Two upright cheeks join a tiller's parts into one frame. One shape must serve both sides, 200 a year. From the rotor's axis, u forward and v up:

- It stands on a steel cover through (-170,173), (-150,208), (-119,225), (119,225), (150,208), (194,162).
- A face plate closes the front at u 225, bulkheads stand at u ±126, and a tie sheet lies at v 364.
- The 144 mm motor, axis at (0,328), is lowered in with its end reaching out through the cheek, then slid home. Its terminal box passes the cheek too, and reaches forward to u 88 between v 300 and 356.
- Keys must reach screws at (±98,250) and (±66,262).
- M5 hood screws: (-21,245), (141,245). The hood's rear is at u -162, and its rear wall ends at v 243.
- An M32 conduit elbow sits at (185,280).
- A drag bar plugs into a 28 x 18 mm hole behind the hood at (-238,219).

Reckon with 1.2 kN lifting the rear bulkhead, at worst all on one cheek.

The motor decides the shape. It has to pass the cheek, so a V-shaped notch opens upward, with a bottom of 74 mm radius about the motor's axis: 2 mm clear of the body. That leaves 29 mm of plate above the cover.

There the rear bulkhead's load bends it. With 5 mm plate, 1.2 kN x 126 mm / 701 mm3 is 216 MPa, without counting the cover's help. S235 would have almost nothing left, so I use S355.

In front of the notch the cheek rises to v 370, just over the tie, and closes a box with face plate and front bulkhead. Behind, it stays under the hood at v 278 and runs out in a tail to u -270 with the drag bar's socket.

Four 10 mm holes let a key through to the screws. The M5 holes are tapped after welding. All is flat and laser-cut, and symmetrical in thickness, so one blank fits either side.

The model, in FreeCAD:

```python
"""Tiller cheek, drawn lying flat: x is u and y is v, from the rotor's axis."""

import FreeCAD as App
import Part
from FreeCAD import Vector
from math import cos, radians, sin, tan

HULL_T = 3
PLATE_T = 5
EDGE_BREAK, SHORT_EDGE = 0.3, 12.5  # on all cut edges but round holes and the short ones at corners
TOOL_X = -585
ROTOR_X = -815
ARCH = ((-239, 61), (-152, 210), (-120, 228), (120, 228), (152, 210), (197, 163), (197, 123))  # outside of the side guards' 3 mm tabs, which lie on the cover
CHEEK_TOP = 278
BULKHEAD_U = 124
FACE_LOW = 125
NOTCH_FLANK, NOTCH_U, KEY_HOLE, TIE_V = 30, 94, 10, 364  # the cheeks' notch for the motor; holes for a hexagon key; the tie's top
HOOD_REAR = -162
HOOD_LOW = 236
HOOD_SCREWS = ((-21, 245), (141, 245))
FACE_U = TOOL_X - PLATE_T - ROTOR_X  # rear face of the tiller's face plate
CONDUIT_AT = (185, 280)
ELBOW_THREAD = 32
PINION, WHEEL, LAYSHAFT, IDLER_GEAR, OUTPUT_GEAR = (2, 18), (2, 76), (3, 17), (3, 44), (3, 51)
IDLER_V = (OUTPUT_GEAR[1] + IDLER_GEAR[1]) * 3 / 2
LAYSHAFT_V = IDLER_V + (IDLER_GEAR[1] + LAYSHAFT[1]) * 3 / 2
MOTOR_V = LAYSHAFT_V + WHEEL[1] + PINION[1]
CASE_BOLT_U = 98
MOUNT_V = (250, 385)
TILLER_MOTOR_D = 144
TILLER_MOTOR_SCREWS = 132
SIDES = (-1, 1)  # behind and ahead of the rotor's axis


def outline(*corners):
    """A face through corners (x, y), or (x, y, radius) where they are rounded."""
    points, ends, arcs = [Vector(*tuple(c)[:2]) for c in corners], [], []
    for k, point in enumerate(points):
        back, ahead = (points[k - 1] - point).normalize(), (points[(k + 1) % len(points)] - point).normalize()
        radius, half = (*tuple(corners[k]), 0)[2], back.getAngle(ahead) / 2
        ends.append((point + back * (radius / tan(half)), point + ahead * (radius / tan(half))))
        arcs.append(point + (back + ahead).normalize() * (radius / sin(half) - radius) if radius else None)
    edges = []
    for k, (start, end) in enumerate(ends):
        if arcs[k] is not None:
            edges.append(Part.Arc(start, arcs[k], end).toShape())
        edges.append(Part.LineSegment(end, ends[(k + 1) % len(ends)][0]).toShape())
    return Part.Face(Part.Wire(edges))


def beside(path, distance):
    """The corners of a path, moved to its left by a distance."""
    points = [Vector(*p) for p in path]
    along = [(b - a).normalize() for a, b in zip(points, points[1:])]
    normals = [Vector(-d.y, d.x, 0) for d in along]
    return [p + (m + n) * (distance / (1 + m.dot(n))) for p, m, n in zip(points, normals[:1] + normals, normals + normals[-1:])]


def holes(diameter, places):
    """Cylinders that cut round holes in the plate."""
    return [Part.makeCylinder(diameter / 2, PLATE_T, Vector(u, v, 0)) for u, v in places]


def arch(depth):
    """The corners of the arch so far under the outside of the guards' tabs."""
    return beside(ARCH, -depth)


def tiller_cheek():
    """Stands on the cover and carries both bulkheads to the face plate. The motor goes in through its notch; its tail has a rectangular socket for a drag bar."""
    seat, notch_r, flank = arch(HULL_T), TILLER_MOTOR_D / 2 + 2, tan(radians(NOTCH_FLANK))
    heel = seat[1] + (seat[0] - seat[1]).normalize() * 40
    apex = MOTOR_V - notch_r / cos(radians(NOTCH_FLANK))
    notch = [(BULKHEAD_U - 6, TIE_V + 6, 4), (NOTCH_U, apex + NOTCH_U * flank, 10), (0, apex, notch_r), ((apex - CHEEK_TOP) / flank, CHEEK_TOP, 20)]  # under the hood
    up = Vector(0, 0, PLATE_T)
    cheek = outline(heel, *seat[1:-1], (seat[-1].x, FACE_LOW + 5), (FACE_U, FACE_LOW + 5), (FACE_U, TIE_V + 6), *notch,
                    (HOOD_REAR + 4, CHEEK_TOP, 6), (HOOD_REAR + 4, HOOD_LOW + 6), (-270, HOOD_LOW + 6, 5), (-270, 192, 5)).extrude(up)
    cuts = [outline((-252, 210, 2), (-224, 210, 2), (-224, 228, 2), (-252, 228, 2)).extrude(up)]
    cuts += holes(5, HOOD_SCREWS)
    cuts += holes(KEY_HOLE, [(s * u, v) for u, v in ((CASE_BOLT_U, MOUNT_V[0]), (TILLER_MOTOR_SCREWS / 2, MOTOR_V - TILLER_MOTOR_SCREWS / 2)) for s in SIDES])
    cuts += holes(ELBOW_THREAD + 0.3, [CONDUIT_AT])
    return cheek.cut(cuts).translated(Vector(0, 0, -PLATE_T / 2))


sheet = tiller_cheek()

result = sheet.makeChamfer(EDGE_BREAK, [e for e in sheet.Edges if e.Length > SHORT_EDGE and len(e.Vertexes) > 1])
Part.show(result)
```
